- Fixed half of a plug-in joint that holds a drone's arm and its connector. Datum: the outer end face, on the arm's axis.
- Behind it: an aluminium tube 40 x 1.5, which ends 19 mm back from the face.
- From the front: a plug 31.94 across and 26 long with an O-ring, whose 43.6 mm flange lands on the face. A collar with an M46 x 1.5 thread pulls it home.
- The plug has a keyway for a 3 mm dowel, 15 mm back, on its left or its right side according to the rotor's sense.
- A connector socket, 24 across, lies 26.5 to 40 mm back. It must float 0.2 mm all round. Four M2.5 screws at 45° to the vertical, 36 mm back, reach its pockets.
- Load: 98 N across the axis, 535 mm in front of the face.
- Rain and dust; 480 a year.

Plug, thread and connector must share one axis, so the piece is turned from 6061 tube with thread and socket cut in one chucking. It is then drilled in a jig and anodised.

The socket for the plug is 32 mm across and 28 mm deep, with a tapered mouth that leads the O-ring in. Behind it a 24.4 mm bore lets the connector float, and a 21 mm lip stops it.

The spigot is 36.6 mm across and 25 mm long, which leaves 0.4 mm on diameter for epoxy in the tube. Its wall beside the plug's socket is the thinnest, 2.3 mm. There the load gives 98 N x 554 mm / 2,000 mm³ = 27 MPa.

A relief groove ends the thread.

The four screw holes lie a quarter turn apart. The same piece, turned over, therefore puts its single dowel hole on the other side, and one part serves both senses of rotation.

The part in build123d (millimetres):

```python
"""Root coupling."""

from build123d import *

TUBE_D, TUBE_WALL, ROOT_WALL = 40, 1, 1.5
TUBE_BOND = 0.4  # takes up the scatter of a drawn tube's bore; glass beads in the epoxy centre the spigot
PRESS = 0.02
STUB_END = 251
JOINT_AT = 270
COLLAR_THREAD = 46
PLUG_D = 32
SPIGOT_D, ROOT_SPIGOT_D = (TUBE_D - 2 * wall - TUBE_BOND for wall in (TUBE_WALL, ROOT_WALL))
CONNECTOR_D, CONNECTOR_FLOAT, STUB_FACE = 24, 0.4, STUB_END - JOINT_AT
ROOT_OUT = [(ROOT_SPIGOT_D - 1.2, -44), (ROOT_SPIGOT_D, -43.4), (ROOT_SPIGOT_D, STUB_FACE), (45.4, STUB_FACE), (COLLAR_THREAD, STUB_FACE + 0.3),
    (COLLAR_THREAD, -1.2), (43.6, 0)]
ROOT_IN = [(21, -44), (21, -40), (CONNECTOR_D + CONNECTOR_FLOAT, -40), (CONNECTOR_D + CONNECTOR_FLOAT, -28), (PLUG_D, -28), (PLUG_D, -1.5), (33.2, 0)]
ROOT_RELIEF = (43.8, -12.5, -9.5)
DOWEL_D = 3
DOWEL_AT = -15
DOWEL_ANGLE = 90
STUB_SCREW_AT, STUB_SCREWS = 234, (45, 135, 225, 315)
CUT = Mode.SUBTRACT


def round_tube(x, angle, r):
    """A place on a tube that lies along x, z outward; the angle counts from the top."""
    return Pos(x, 0, 0) * Rot(angle, 0, 0) * Pos(0, 0, r)


def outline(points, corner=0, inset=0, plane=Plane.XY):
    """A polygon with round corners, drawn in by inset."""
    with BuildSketch(plane) as s:
        Polygon(*points, align=None)
        if inset:
            offset(amount=-inset, kind=Kind.INTERSECTION)
        if corner:
            fillet(s.vertices(), corner)
    return s.sketch


def section(outside, inside, axis="Z"):
    """Half section of a turned piece from its (diameter, place) lists, both running the same way."""
    points = [(d / 2, z) for d, z in (*outside, *reversed(inside))]
    return outline(points, plane=Plane.XZ) if axis == "Z" else outline([(z, r) for r, z in points])


def spin(outside, inside=None, axis="Z"):
    """A turned body from its profiles."""
    inside = inside or [(0, outside[0][1]), (0, outside[-1][1])]
    return revolve(section(outside, inside, axis), Axis.Z if axis == "Z" else Axis.X, mode=Mode.PRIVATE)


def sleeve(d, bore, start, end, axis="Z"):
    return spin([(d, start), (d, end)], [(bore, start), (bore, end)], axis)


def groove(size, axis="Z"):
    return sleeve(size[0] + 12, *size, axis)


with BuildPart() as p:
    add(spin(ROOT_OUT, ROOT_IN, "X"))
    add(groove(ROOT_RELIEF, "X"), mode=CUT)
    with Locations(*[round_tube(STUB_SCREW_AT - JOINT_AT, a, TUBE_D / 2) for a in STUB_SCREWS]):
        Hole(2.5 / 2, 10)
    with Locations(round_tube(DOWEL_AT, DOWEL_ANGLE, COLLAR_THREAD / 2)):
        Hole((DOWEL_D - PRESS) / 2, 10)

result = p.part
```
